- Drives filtered water upward through a pool robot: 15 m³/h against 1 m of head at 2,800 rpm, clockwise seen from above.
- Datum: the top of the fixed seal housing, 24 mm in diameter, on the shaft's axis.
- The shaft is 8 mm in diameter and ends 16.5 mm above the datum. A flat, 3 mm from its axis, runs down the last 16 mm. The end has an M4 thread, 9 mm deep.
- The surrounding bore narrows from 80.7 to 80.4 mm over the impeller's height.
- Fixed guide vanes start 26 mm above the datum.
- Torque available: 0.25 N m, 0.3 N m at peak.
- Chlorinated water with fine sand; hair and fibres must be easy to clear, so it must come off quickly.
- 40,000 a year.

So much flow at so little head suits an axial wheel. It has three blades, 79 mm across, which leaves 0.7 to 0.85 mm to the bore. The hub is 24 mm, like the housing below it.

The blades are cambered: their pitch grows from 28 to 52 mm a turn, so they load the water gradually. Each sweeps 70° of its 120° share. No blade covers the next, so a two-part mould opens straight, with a parting line that winds up along each blade.

A head of 1 m over the ring's 4,450 mm² is 44 N, or 15 N a blade. Camber neglected, that bends the root with roughly 30 MPa, too much for plain PP, so I take the 30% glass grade. The blades are 2.3 mm thick in the middle and 0.8 mm at their edges.

The hub is hollowed from below, to keep its walls at 2.2 to 2.9 mm; only beside the shaft's flat do they reach 3.9 mm. A D-shaped bore takes the shaft, under a 2.5 mm floor that the screw clamps.

CAD program (CadQuery, mm):

```python
"""Impeller. z = 0 is its underside, 1 mm above the datum; IMPELLER_Z and PUMP_SHAFT_END are heights in the whole robot."""

import math
import cadquery as cq

WALL = 2.5
DRAFT = 0.7
LEAST_DRAFT = 0.52
SHUT_OFF = 3.2  # degrees by which an edge leans where the mould's halves shut on each other
SHAFT_D = 8
SHAFT_FLAT = 3
IMPELLER_Z, IMPELLER_D, IMPELLER_HIGH, BLADES = 211, 79, 18, 3


def tan(degrees):
    return math.tan(math.radians(degrees))


def cone(d, high, draft):
    """A round body on z = 0, d wide at its foot; it narrows toward the top by the draft."""
    return cq.Workplane(obj=cq.Solid.makeCone(d / 2, d / 2 - high * tan(draft), high))


PUMP_SHAFT_END, HUB_D = IMPELLER_Z + IMPELLER_HIGH - WALL, 24
BLADE_PITCH, BLADE_SWEEP, BLADE_THICK = (28, 52), 70, (0.8, 1.7, 2.2, 2.3, 2, 1.5, 0.8)


def blade(r, under, over):
    """The room round a blade's camber line out to r; under and over are given at each of its sections, and its ends lean."""
    def section(k, low, high):
        share = k / (len(BLADE_THICK) - 1)
        z = 2 + (BLADE_PITCH[0] + (BLADE_PITCH[1] - BLADE_PITCH[0]) * share / 2) * share * BLADE_SWEEP / 360
        r0 = HUB_D / 2 - 1
        corners = [cq.Vector(r0, 0, -low), cq.Vector(r, 0, -low), cq.Vector(r, 0, high), cq.Vector(r0, 0, high)]
        return (
            cq.Wire.makePolygon(corners, close=True)
            .rotate(cq.Vector(0, 0, 0), cq.Vector(1, 0, 0), (2 * share - 1) * SHUT_OFF)
            .translate(cq.Vector(0, 0, z))
            .rotate(cq.Vector(0, 0, 0), cq.Vector(0, 0, 1), share * BLADE_SWEEP)
        )

    sections = [section(k, *both_ways) for k, both_ways in enumerate(zip(under, over))]
    return cq.Workplane(obj=cq.Solid.makeLoft(sections))


seat = PUMP_SHAFT_END - IMPELLER_Z
halves = [thick / 2 for thick in BLADE_THICK]
foil = blade(IMPELLER_D / 2 + 1, halves, halves).intersect(
    cq.Workplane("XY").circle(IMPELLER_D / 2).extrude(IMPELLER_HIGH)
)
# under a blade the hub tapers the other way
heel = blade(HUB_D, [12] * len(halves), [0] * len(halves)).intersect(cone(HUB_D + 0.6, IMPELLER_HIGH, -DRAFT))

blades = cq.Workplane("XY")
for body in (foil, heel):
    for k in range(BLADES):
        blades = blades.add(body.rotate((0, 0, 0), (0, 0, 1), k * 360 / BLADES))

groove = (
    cq.Workplane("XZ")
    .polyline([(6.6, 0), (9.8, 0), (9.5, seat), (6.9, seat)])
    .close()
    .revolve(360, (0, 0, 0), (0, 1, 0))
)

# The part of a bore that a shaft's flat leaves free, at +x.
flat = SHAFT_FLAT + 0.18
beside_flat = (
    cq.Workplane("XZ")
    .polyline([(flat, 0), (SHAFT_D, 0), (SHAFT_D, seat), (flat - seat * tan(LEAST_DRAFT), seat)])
    .close()
    .extrude(SHAFT_D, both=True)
)
bore = cone(SHAFT_D + 0.36, seat, LEAST_DRAFT).cut(beside_flat)
screw_hole = cq.Workplane("XY", origin=(0, 0, seat)).circle(4.5 / 2).extrude(IMPELLER_HIGH - seat)

result = (
    cone(HUB_D, IMPELLER_HIGH, DRAFT)
    .union(blades)
    .cut(groove)
    .cut(bore)
    .cut(screw_hole)
)
```
